Inside each hollow lift arm of a patient-raising chair, a pair of long flat members runs from a pin on the frame to a pin on the back post. They keep the post upright as the arm swings up. You design one member; four go into a chair, 800 a year.

The two pins are 7.96 mm thick and 467.4 mm apart, and that distance sets the post's angle. The two members of a pair lie either side of 10 mm plates at both ends, with 11 mm between their inner faces. The arm is 22 mm wide inside and 87 mm high, and it swings round them, so keep them slim.

At full lift a pair pulls with 3,000 N. When a carer pulls on the push bar, the load reverses to 1,000 N of compression per pair. Movement is slow, a few lifts an hour, indoors.

The pull is easy to carry; the compression shapes the part. A single strip 16 × 3 mm and 467 mm long would buckle sideways at about 110 N, and its share is 500 N.

- **Ties:** five holes, 77.9 mm apart, reamed to 5.98 mm for pressed 6 mm dowels. These join the strip to its partner, so the two act as one strut. Between ties, each strip alone would hold about 4 kN.
- **Thickness:** 3 mm. Two strips and the 11 mm gap make 17 mm, inside the arm's 22.
- **Eyes:** 18 mm across, round 8 mm holes. That leaves 10 mm of metal, the same as beside a tie hole in the 16 mm strip. The stress is 1,500 / (10 × 3) = 50 MPa at both.

Laser cutting gives the outline in 6061. The eyes and tie holes are then reamed in one jig, because their distance decides how the post stands.

CAD program (build123d, mm):

```python
"""Strap."""

import math
from build123d import *

def polar(point, length, angle):
    return (point[0] + length * math.cos(math.radians(angle)), point[1] + length * math.sin(math.radians(angle)))


def offset(origin, angle, point):
    """Where a point of a link lies, if the link's origin and angle are given."""
    return polar(polar(origin, point[0], angle), point[1], angle + 90)


LEAD_IN, TIGHT = 0.5, 0.02  # pins and bearings are pressed into holes reamed or bored this much under size
EDGE = 0.3
ARM_CENTRE, ARM_ANGLE, ARM_L, ARM_PIVOT_UP = (533, 756), 17.5, 478, 16
STRAP_W = 16
STRAP_EYE_D = 18
STRAP_T = 3
STRAP_PIN_D = 8
STRAP_TIES, STRAP_TIE_D = 5, 6  # they join each pair into one strut, for a pull on the push bar
ARM_PIVOT = offset(ARM_CENTRE, ARM_ANGLE, (0, ARM_PIVOT_UP))
ARM_REAR = offset(ARM_CENTRE, ARM_ANGLE, (-ARM_L, 0))
POST_PIVOT = offset(ARM_REAR, ARM_ANGLE, (0, ARM_PIVOT_UP))
STRAP_FRONT, STRAP_REAR = polar(ARM_PIVOT, 42, -127), polar(POST_PIVOT, 46, -103)  # these places tip the post forward early in the lift


def rounded_edges(corners):
    """The edges of a closed outline through (x, y) or (x, y, radius)."""
    ends = []
    for before, corner, after in zip(corners[-1:] + corners[:-1], corners, corners[1:] + corners[:1]):
        here = Vector(*corner[:2])
        back, ahead = ((Vector(*other[:2]) - here).normalized() for other in (before, after))
        radius, half = sum(corner[2:]), math.radians(back.get_angle(ahead)) / 2
        cut = radius / math.tan(half)
        ends.append((here + back * cut, here + (back + ahead).normalized() * (radius / math.sin(half) - radius) if radius else None, here + ahead * cut))
    edges = []
    for (start, middle, end), following in zip(ends, ends[1:] + ends[:1]):
        if middle is not None:
            edges.append(Edge.make_three_point_arc(start, middle, end))
        if (following[0] - end).length > 1e-6:
            edges.append(Edge.make_line(end, following[0]))
    return edges


class Turned(BasePartObject):
    """A profile of (radius, z) or (radius, z, corner radius), revolved about z."""

    def __init__(self, profile, mode=Mode.ADD):
        super().__init__(Solid.revolve(Plane.XZ * Face(Wire(rounded_edges(profile))), 360, Axis.Z), mode=mode)


class Seat(Turned):
    """A reamed hole from z = 0 to length, with a lead-in at both ends."""

    def __init__(self, diameter, length, lead=LEAD_IN):
        r = diameter / 2
        super().__init__([(0, 0), (r + lead, 0), (r, lead), (r, length - lead), (r + lead, length), (0, length)], Mode.SUBTRACT)


STRAP_L = math.dist(STRAP_FRONT, STRAP_REAR)
STRAP_TIE_AT = [STRAP_L * (i + 1) / (STRAP_TIES + 1) for i in range(STRAP_TIES)]

with BuildPart() as strap:
    with BuildSketch():
        with Locations((0, 0), (STRAP_L, 0)):
            Circle(STRAP_EYE_D / 2)
        Rectangle(STRAP_L, STRAP_W, align=(Align.MIN, Align.CENTER))
    extrude(amount=STRAP_T)
    with Locations((0, 0), (STRAP_L, 0)):
        Seat(STRAP_PIN_D, STRAP_T, EDGE)
    with Locations(*[(x, 0) for x in STRAP_TIE_AT]):
        Seat(STRAP_TIE_D - TIGHT, STRAP_T, EDGE)

result = strap.part
```
